Each side of a toy robot's head has a round opening that needs a decorative cover. The head is moulded in a front and a rear half, which meet on a plane through the opening's axis. Distances are taken from the head's middle plane.

- Opening: 24.6 mm in diameter, out to the head's surface at 28.6 mm.
- Groove behind it: 27 mm in diameter, from 24.95 to 26.35 mm.
- Inner lip behind the groove, with a 22 mm hole into the head. The cover must close it.
- The cover is laid into one half before the other closes. Afterwards a child's nails must not get it out.
- It may stand up to 1.5 mm proud, with no sharp edge, since the toy falls on its side.
- 200,000 a year, the same piece left and right.

The two head halves can hold the disc by themselves if it has a flange in their groove. The flange is 26.6 mm in diameter and 1.3 mm thick, which leaves 0.1 mm along the axis. Against the 24.6 mm opening it overlaps by 1 mm all round, so it cannot be pulled out.

The visible disc is 24.4 mm in diameter. Its rim stands 0.7 mm above the head and its middle 0.9 mm, with a bevel at the edge. The back is hollowed inside the rim, which keeps the rim wall at 1.7 mm and the middle at 2.3 mm.

Eighteen shallow dimples, 1.1 mm across, decorate the face. They and the whole disc are round about one axis, so one piece serves both ears in any position.

It is coloured ABS, injection moulded. The mould parts behind the flange, where the head hides the line.

CAD program (CadQuery, mm):

```python
"""Ear disc. z points outward along the opening's axis, and z = 0 lies EAR_X from the head's middle plane."""

import cadquery as cq

EAR_D = 24.4
EAR_X = 28.7
EAR_FLANGE = (25, 26.3, EAR_D / 2 + 1.1)  # from, to and radius of the flange that the head's seam traps


def make_ear_disc():
    inner, outer, radius = (EAR_FLANGE[0] - EAR_X, EAR_FLANGE[1] - EAR_X, EAR_FLANGE[2])
    r = EAR_D / 2
    ear = (
        cq.Workplane("XZ")
        .polyline([(0, -1.5), (r - 1.7, -1.5), (r - 1.6, inner), (radius, inner), (radius, outer), (r, outer), (r - 0.05, 0), (r - 0.6, 0.6),
                   (r - 1.6, 0.6), (r - 2, 0.1), (6.5, 0.2), (6.2, 0.5), (0, 0.8)])
        .close()
        .revolve(360, (0, 0, 0), (0, 1, 0))
    )
    # a ring of dimples
    dimples = cq.Workplane("XY", origin=(0, 0, -0.2)).polarArray(8.4, 0, 360, 18).circle(0.55).extrude(2.2)
    return ear.cut(dimples)


result = make_ear_disc()
```
